Ash and the odd live ember fall from a charcoal grill through three 25 mm holes, all within 45 mm of its axis. This part catches them 90 mm lower. Datum: the dish's rim plane, on the axis.

- Three 19 mm tube legs pass it, at 60°, 180° and 300°. Their outer faces are 145 mm from the axis at the datum, and they spread downwards, two at 14° and one at 20°.
- It hangs on these bare legs without brackets, comes off by hand for emptying and must not drop by itself.
- A control lever sweeps 57 mm above the datum at its lowest. Below there is free space for the hands.
- It holds at least 0.2 litres of ash.
- Rain and wet ash.
- 50,000 a year, cheaply.

Embers settle the material. I estimate 250 to 330 °C in thin sheet under one, still to be tested, and zinc bears only about 200. So it is bare 430 stainless, 0.4 mm, blanked and pressed.

The legs' spread does the holding. Three slots open at the rim and end in hooks that pass outside the legs. Lower down the legs are further apart, so the hooks cannot slide down. The hook tips curve inwards, and the dish has to be lifted about 6 mm and twisted 14.5° to come free. Its own weight therefore keeps it locked.

The dish is 300 mm across and 22.5 mm deep, with a 120 mm well under the holes. The slots stay outside 117 mm radius, which leaves room for about 0.38 litres below them. The edge is rolled into a 2.8 mm bead, which stiffens the thin rim and hides its cut edge from fingers. The edges of the three slots are not rolled: they stay 0.4 mm thick, within reach of the hands that twist the dish off. Straight from the blanking tool they can cut, so the blank is deburred on both faces along the slots while it is still flat, and then pressed.

The part in build123d (millimetres):

```python
"""Ash dish."""

from math import radians
from build123d import *

DOWN = (Align.CENTER, Align.CENTER, Align.MAX)
DISH_R = 150
DISH_T = 0.4
HOOK_R = 145
DISH_CURL_R, CURL_ANGLE = 1.2, 270  # its rolled rim
DISH_CURL_AT = DISH_R - DISH_CURL_R - DISH_T / 2
DISH_PROFILE = [(-60, -22.5, 0, 550), (60, -22.5, 4, 0), (65, -19, 3, 0), (74, -19, 20, 0), (142, 0, 4, 0), (165, 0, 0, 0), (165, 15, 0, 0), (-60, 15, 0, 0)]
DISH_SLOT = [(123, -11, 9), (HOOK_R, -11, 9), (HOOK_R, 11, 72), (141.5, 23, 1), (156, 25, 0), (147, 53, 0), (111, 41, 14)]  # deburred on both faces in the flat blank
WHEEL_AZIMUTH = 60


def rounded(corners):
    """A face from corners (x, y, radius)."""
    with BuildSketch() as face:
        Polygon(*[c[:2] for c in corners], align=None)
        for x, y, radius in corners:
            if radius:
                fillet(face.vertices().sort_by_distance((x, y))[0], radius)
    return face.sketch


def form(profile, inset=0):
    """The body of revolution over which a sheet is drawn: its outer face, or with inset its inner one."""
    with BuildSketch() as section:
        with BuildLine():
            for a, b in zip(profile, profile[1:] + profile[:1]):
                RadiusArc(a[:2], b[:2], a[3]) if a[3] else Line(a[:2], b[:2])
        make_face()
        for r, z, radius, _ in profile:
            if radius:
                fillet(section.vertices().sort_by_distance((r, z))[0], radius)
        if inset:
            offset(amount=-inset)
        split(bisect_by=Plane.YZ)
    with BuildPart() as body:
        with BuildSketch(Plane.XZ):
            with BuildLine():
                for edge in section.edges():
                    Line(edge @ 0, edge @ 1) if edge.geom_type == GeomType.LINE else ThreePointArc(edge @ 0, edge @ 0.5, edge @ 1)
            make_face()
        revolve(axis=Axis.Z)
    return body.part


def rolled_edge(t, start, radius, angle):
    """The sheet's edge from start (r, z), rolled outward and down about that middle radius."""
    with BuildPart() as edge:
        with BuildSketch(Plane.XZ):
            with BuildLine():
                JernArc(start, (1, 0), radius, -angle)
            trace(line_width=t)
        revolve(axis=Axis.Z)
    return edge.part


curled = True

slot, curl = rounded(DISH_SLOT), rolled_edge(DISH_T, (DISH_CURL_AT, DISH_T / 2), DISH_CURL_R, CURL_ANGLE)
with BuildPart() as dish:
    add(form(DISH_PROFILE))
    add(form(DISH_PROFILE, DISH_T), mode=Mode.SUBTRACT)
    with Locations((0, 0, 1)):
        Cylinder(DISH_CURL_AT if curled else DISH_CURL_AT + DISH_CURL_R * radians(CURL_ANGLE), 30, align=DOWN, mode=Mode.INTERSECT)
    if curled:
        add(curl)
    with BuildSketch():
        with PolarLocations(0, 3, WHEEL_AZIMUTH):
            add(slot)
    extrude(amount=15, both=True, mode=Mode.SUBTRACT)

result = dish.part
```
